A fabric cradle hangs between two rails and carries a casualty. At each support a 50 mm strap, sewn on top of the cloth, goes over the rail and back underneath into a cam buckle. This piece ties that buckle to the cradle.

- The rail is 33.7 mm in diameter. Distances are from its axis, along the cloth.
- The cloth is 2 mm thick and starts at 38 mm. It is flat to 94 mm and then curves at 505 mm radius.
- The buckle's end bar is 4.8 mm square and takes a 50 mm strap. It should lie about 70 mm from the rail's axis, in line with the strap's pull.
- Pull: 250 N steady, 1,250 N in a jolt.
- The buckle stays on the cradle when that is taken off and washed.
- 700 a year.

Webbing 50 mm wide and 2 mm thick matches the buckle and the strap that it answers. A jolt of 1,250 N puts only 12.5 MPa in it, so the seam matters more than the band.

The tab is cut to about 164 mm. Of this, 75 mm lies sewn under the cradle, from 166 to 91 mm from the rail's axis. That spreads the pull over a 50 x 75 mm patch of cloth.

At 91 mm it leaves the cloth and turns by 10 degrees toward the underside of the rail, so that tab, buckle and strap pull in one line and the buckle doesn't tip. After 21 mm it goes round the buckle's bar in an eye with a 3.5 mm inner radius, which just clears the bar's corners. The end slants back to the tab for about 22 mm. Its last 30 mm follow after that, lie flat under the tab and are sewn through it and the cradle, so that the buckle can't get lost in the wash.

Without these 30 mm, the end slants back at 20 degrees and meets the tab only with its tip. That leaves no lap for a seam that takes half the pull, 625 N in a jolt. Where the strap on top of the cloth lies over it, this seam goes through four layers, 8 mm in all, which takes a heavy walking-foot machine.

CAD program (build123d, mm):

```python
"""Loop tab."""

import math
from build123d import *

RAIL_X = 367
RAIL_Z = 515
RAIL_D = 33.7
CLOTH = 2
WEBBING = 50
CRADLE_R = 505
CRADLE_FLANK = 35
LOOP_NECK = 38
LOOP_LAP = 75
LOOP_TAB_X = 91


def sin(angle):
    return math.sin(math.radians(angle))


def cos(angle):
    return math.cos(math.radians(angle))


def tan(angle):
    return math.tan(math.radians(angle))


def polar(radius, angle):
    return Vector(radius * cos(angle), radius * sin(angle))


def folds(corners, radius):
    """The path of a folded sheet's middle through its corners: start, heading, and steps of (straight, turn, radius)."""
    legs = [Vector(b) - Vector(a) for a, b in zip(corners, corners[1:])]
    headings = [math.degrees(math.atan2(leg.Y, leg.X)) for leg in legs]
    turns = [(b - a + 180) % 360 - 180 for a, b in zip(headings, headings[1:])] + [0]
    cuts = [0] + [radius * tan(abs(turn) / 2) for turn in turns]
    return corners[0], headings[0], [(leg.length - cuts[k] - cuts[k + 1], turns[k], radius) for k, leg in enumerate(legs)]


def walk(path):
    """Each step of a path as its start, heading, end of the straight, turn, radius and centre of the bend."""
    at, heading = Vector(path[0]), path[1]
    for straight, turn, radius in path[2]:
        end = at + polar(straight, heading)
        centre = end + polar(math.copysign(radius, turn), heading + 90)
        yield at, heading, end, turn, radius, centre
        heading += turn
        at = centre + polar(math.copysign(radius, turn), heading - 90)


def section_of(path, thickness):
    """The section of a folded sheet, in the XZ plane."""
    with BuildSketch(Plane.XZ) as section:
        with BuildLine():
            ends = []
            for half in (thickness / 2, -thickness / 2):
                for at, heading, end, turn, radius, centre in walk(path):
                    edge = Line(at + polar(half, heading + 90), end + polar(half, heading + 90))
                    if turn:
                        ThreePointArc(*[centre + polar(math.copysign(radius, turn) - half, heading - 90 + turn * k / 2) for k in range(3)])
                ends.append((Vector(path[0]) + polar(half, path[1] + 90), edge @ 1))
            for a, b in zip(*ends):
                Line(a, b)
        make_face()
    return section.sketch


CRADLE_EDGE = (RAIL_X - LOOP_NECK * cos(CRADLE_FLANK), RAIL_Z - LOOP_NECK * sin(CRADLE_FLANK))
CRADLE_PATH = folds([(-CRADLE_EDGE[0], CRADLE_EDGE[1]), (0, RAIL_Z - RAIL_X * tan(CRADLE_FLANK)), CRADLE_EDGE], CRADLE_R)
LOOP_R = RAIL_D / 2 + CLOTH / 2
EASE = 10  # radius of the gentle bends in webbing
EYE_R, EYE_TURN = 4.5, 200  # a strap's end goes round its buckle's bar and is sewn back on itself
EYE_BACK = ((EYE_R - CLOTH / 2) * (1 - cos(EYE_TURN)) - 0.1) / -sin(EYE_TURN)
TAB_CORNER = Vector(LOOP_TAB_X, CLOTH)
LOOP_TAB_L = 21
LOOP_TAB_SEAM = 30  # the tab's end lies flat on it for so far, and is sewn through it and the cradle
BUCKLE_TILT = math.degrees(math.asin(LOOP_R / TAB_CORNER.length) - math.atan2(CLOTH, LOOP_TAB_X))


def with_eye(straight):
    return [(straight, EYE_TURN, EYE_R), (EYE_BACK, 0, EASE)]


def on_flank(side, lap):
    """Webbing that is sewn on top of the cradle (1) or under it (-1), from so far inside its edge out to its flat flank: start, heading and first step, about the rail."""
    flat, radius, lead = LOOP_NECK + CRADLE_PATH[2][0][0], CRADLE_R - side * CLOTH, 3
    turn = math.degrees((LOOP_NECK + lap - flat - lead) / radius)
    start = Vector(-flat, CRADLE_R) + polar(radius, -90 - turn) - polar(lead, -turn)
    return start, turn, (lead, turn, radius), flat


def loop_tab_path():
    """Drawn upside down: from under the cradle to the eye that holds a loop's buckle, in line with the loop's pull, and back flat onto the tab."""
    start, turn, (lead, _, radius), flat = on_flank(-1, LOOP_TAB_X - LOOP_NECK + LOOP_LAP)
    cut, slant = EASE * tan(BUCKLE_TILT / 2), BUCKLE_TILT + EYE_TURN - 180
    level = flat - LOOP_TAB_X - cut
    eye, (back, _, _) = with_eye(LOOP_TAB_L - cut)
    follow = math.degrees((LOOP_TAB_SEAM - level - lead) / (radius + CLOTH))  # the end follows the cradle's curve
    return (start.X, -start.Y), turn, [(lead, -turn, radius), (level, BUCKLE_TILT, EASE), eye,
                                       (back - EASE * tan(slant / 2), -slant, EASE), (level, follow, radius + CLOTH), (lead, 0, EASE)]


LOOP_TAB_PATH = loop_tab_path()
path = LOOP_TAB_PATH
thickness = CLOTH
width = WEBBING

with BuildPart() as part:
    extrude(section_of(path, thickness), amount=width / 2, both=True)

result = part.part
```
